- Short foot under a drone's motor pod; it also shuts the pod against rain.
- Axes: z up along the motor axis from the motor's seat, x outward along the arm, y completing a right-handed set.
- Pod rim at z = -12.3, outside diameter 29.2 mm.
- Three bosses in the pod end at the rim, 10.75 mm from the axis at -72, 48 and 168 degrees. Their 2.2 mm holes lead to M2 threads in the motor, from z = 0 to 3.2.
- Strip antenna inside, 5 x 0.6 mm, at (6.8, -2.2), reaching down to z = -26; it radiates through the foot.
- Foot's end at z = -38.2, centred on (7.3, -2.4). On the ground the motor axis leans 9 degrees from plumb, so the foot touches at the end's edge, near (10.1, 1.9).
- Hard landing: 25 N upward.
- Replaceable in the field.
- 12,000 a year.

Three screw positions are there already, so the foot is clamped by the motor's own screws and comes off with them, though the motor is then loose too. It needs no pegs or adhesive. M2 x 16 screws seated at z = -13.3 reach 2.7 mm into the motor's 3.2 mm thread.

Radio has to pass, so the material is glass-filled nylon, PA6-GF30, injection moulded. The draw is straight down the motor axis, and the screw wells run parallel to it. Plain cylinders would drag in the mould, so the wells and the bosses round them have half a degree of draft a side, widening toward the ground. The boss at -72 degrees runs on to z = -21, where it has merged into the wall: ended at z = -18.3, it would still stand 0.4 mm into the room, and the core would catch under it.

From a 29.2 mm cap the shape drops quickly to a stub of about 12 mm and ends 10.4 x 10 mm at the ground. The stub stands off-centre, over the contact point and round the antenna. A 1.2 mm wall leaves about 9 mm of room across the antenna's end, 1.8 times its width.

Landing load is modest here: the 25 N, leaning 9 degrees to the motor axis, cross the rim 8.2 mm from its centre, which is 0.20 N m. That is inside the rim's 14.6 mm radius, so the load presses the foot onto the pod and does not pull on the screws.

CAD program (CadQuery, mm):

```python
"""Rear right leg."""

from math import hypot, radians, sqrt, tan
import cadquery as cq

FOOT_ROWS = [(-12.3, 0, 0, 29.2, 29.2, 14.4), (-14.3, 0, 0, 28.8, 28.8, 14.2), (-16.3, 2.2, 0.7, 22.5, 22, 10.6),
             (-19, 5.4, 1.7, 15.5, 14.5, 7), (-24, 6.6, 2.2, 12.6, 12, 5.8), (-38.2, 7.3, 2.4, 10.4, 10, 4.8)]
LEG_SCREW_SEAT = -13.3
MOTOR_CIRCLE, FIRST_SCREW = 21.5, 72


def oblong(length, width, radius, at):
    """A rounded rectangle's wire, centred at a point."""
    a, b, r = length / 2, width / 2, radius
    k = r * (1 - sqrt(0.5))
    return (
        cq.Workplane("XY", origin=at)
        .moveTo(a - r, -b)
        .threePointArc((a - k, k - b), (a, r - b))
        .lineTo(a, b - r)
        .threePointArc((a - k, b - k), (a - r, b))
        .lineTo(r - a, b)
        .threePointArc((k - a, b - k), (-a, b - r))
        .lineTo(-a, r - b)
        .threePointArc((k - a, k - b), (r - a, -b))
        .close()
        .val()
    )


def pegs(z0, z1, d, draft):
    """Round bosses or holes at the motor screws, of diameter d at z0, that widen down to z1."""
    long = z0 - z1
    peg = cq.Solid.makeCone(d / 2 + long * tan(radians(draft)), d / 2, long, cq.Vector(0, 0, z1), cq.Vector(0, 0, 1))
    return (
        cq.Workplane("XY")
        .polarArray(MOTOR_CIRCLE / 2, FIRST_SCREW, 360, 3, rotate=False)
        .eachpoint(lambda loc: peg.moved(loc))
    )


def row_at(rows, at):
    """The row at a station, on curves through the given rows that never overshoot them."""
    steps = [b[0] - a[0] for a, b in zip(rows, rows[1:])]
    rates = [[(v - u) / h for u, v in zip(a, b)] for a, b, h in zip(rows, rows[1:], steps)]
    slopes = [rates[0], *([2 * p * q / (p + q) if p * q > 0 else 0 for p, q in zip(a, b)] for a, b in zip(rates, rates[1:])), rates[-1]]
    k = max([0] + [i for i, h in enumerate(steps) if (at - rows[i][0]) / h > 0])
    t, h = (at - rows[k][0]) / steps[k], steps[k]
    return [(1 + 2 * t) * (1 - t) ** 2 * a + t * (1 - t) ** 2 * h * p + t * t * (3 - 2 * t) * b + t * t * (t - 1) * h * q
            for a, b, p, q in zip(rows[k], rows[k + 1], slopes[k], slopes[k + 1])]


def stations(first, last, count):
    return [first + (last - first) * k / (count - 1) for k in range(count)]


def leg_body(wall=0.0):
    """A pod's lower cap, drawn out into the leg; with a wall, the room inside it."""
    rows = FOOT_ROWS
    steps = [hypot(b[0] - a[0], (b[4] - a[4]) / 2) for a, b in zip(rows, rows[1:])]
    run = [(sum(steps[:k]), *row) for k, row in enumerate(rows)]
    wires = []
    for s in stations(0, 1, 26):
        _, z, x, y, long, wide, r = row_at(run, sum(steps) * s ** 1.5)
        radius = max(min(r, wide / 2 - 0.15) - wall, 0.2)
        wires.append(oblong(long - 2 * wall, wide - 2 * wall, radius, (x, y, z + 0.9 * wall)))
    return cq.Workplane(obj=cq.Solid.makeLoft(wires))


top = FOOT_ROWS[0][0]
# Draft of the screw wells and their bosses, and the bosses' length: a foot's run on until they have merged into its wall
flare, deep = 0.5, 8.7

bosses = leg_body(0.6).intersect(pegs(top, top - deep, 6.2 - flare / 10, flare))

leg = (
    leg_body()
    .cut(leg_body(1.2))
    .union(bosses)
    .cut(pegs(LEG_SCREW_SEAT, top - 14, 4.2, flare))
    .cut(pegs(top + 0.2, top - 3, 2.3, flare))
)

result = leg.mirror("XZ")
```
